An electric cylinder has a toothed-belt drive hanging under an aluminium plate, and this part closes the drive in against fingers and workshop dust. The plate is 309.4 x 155.4 mm and 22 mm thick; take its centre and its upper face as datum. M6 threads wait in its edges, 11 mm below the upper face: at ±90 mm along each long edge and at ±40 mm along each short edge. The drive turns at 400 rpm, stays within the plate's outline and reaches 85 mm below the datum face. Mechanics take the part off to change the belt, it carries no load beyond knocks, and 300 are needed a year.

The part is a light guard over a rectangular plate, so I fold a tray from 2 mm 5052 sheet, laser-cut and anodised. A moulding would need a tool that 300 a year don't repay.

Outside it is 314 x 160 x 90 mm. That leaves 0.3 mm a side round the plate, and the screws spring the free walls onto its edges. The floor's inside lies 88 mm below the datum, 3 mm clear of the drive.

The inside bend radius is 2 mm. The ends are folded first, then the long sides, which lap over the ends' edges with a 0.5 mm seam, so nothing is welded. Each lower corner has a 4 mm relief where the folds meet; it keeps fingers out but isn't dust-tight. The eight holes are 7 mm, which gives M6 screws room for folding error.

The part in FreeCAD (millimetres):

```python
"""Belt cover. A tray of four folds; the long sides lap over the edges of the ends.

The origin is the middle of the floor's underside, with z upward and x along the tray; the plate's upper face lies at z = 90.
"""

import FreeCAD as App
import Part
from FreeCAD import Vector

HOUSING_L, HOUSING_W, HOUSING_H = 314, 160, 90
COVER_T, COVER_BEND, COVER_SEAM, COVER_HOLE = 2, 2, 0.5, 7
COVER_SCREW_Z, COVER_SCREW_X, COVER_SCREW_Y = 79, 90, 40


def cover_screws(length, width, z):
    """Where each of the eight cover screws passes a box of this size, and the way its head faces."""
    sides = [(Vector(a * COVER_SCREW_X, b * width / 2, z), Vector(0, b, 0)) for b in (-1, 1) for a in (-1, 1)]
    return sides + [(Vector(a * length / 2, b * COVER_SCREW_Y, z), Vector(a, 0, 0)) for a in (-1, 1) for b in (-1, 1)]


def rounded_block(across, along, z, radius):
    """A block from z up to the tray's rim, with its two lower edges along y rounded."""
    block = Part.makeBox(across, along, HOUSING_H - z, Vector(-across / 2, -along / 2, z))
    edges = [e for e in block.Edges
             if abs(e.CenterOfMass.z - z) < 1e-6 and abs(abs(e.CenterOfMass.x) - across / 2) < 1e-6]
    return block.makeFillet(radius, edges)


def folded_plate(across, along):
    """A plate along y with both sides folded up."""
    outer = rounded_block(across, along, 0, COVER_BEND + COVER_T)
    inner = rounded_block(across - 2 * COVER_T, along, COVER_T, COVER_BEND)
    return outer.cut(inner)


bend = COVER_BEND + COVER_T
ends = folded_plate(HOUSING_L, HOUSING_W - 2 * bend)
sides = folded_plate(HOUSING_W, HOUSING_L - 2 * bend).rotated(Vector(0, 0, 0), Vector(0, 0, 1), 90)

walls = []
for y in (-HOUSING_W / 2, HOUSING_W / 2 - COVER_T):
    walls.append(Part.makeBox(HOUSING_L, COVER_T, HOUSING_H - bend, Vector(-HOUSING_L / 2, y, bend)))
end_w = HOUSING_W - 2 * (COVER_T + COVER_SEAM)
for x in (-HOUSING_L / 2, HOUSING_L / 2 - COVER_T):
    walls.append(Part.makeBox(COVER_T, end_w, HOUSING_H - bend, Vector(x, -end_w / 2, bend)))

cover = ends.multiFuse([sides] + walls).removeSplitter()

for point, way in cover_screws(HOUSING_L, HOUSING_W, COVER_SCREW_Z):
    cover = cover.cut(Part.makeCylinder(COVER_HOLE / 2, COVER_T, point, way * -1))

result = cover
Part.show(result)
```
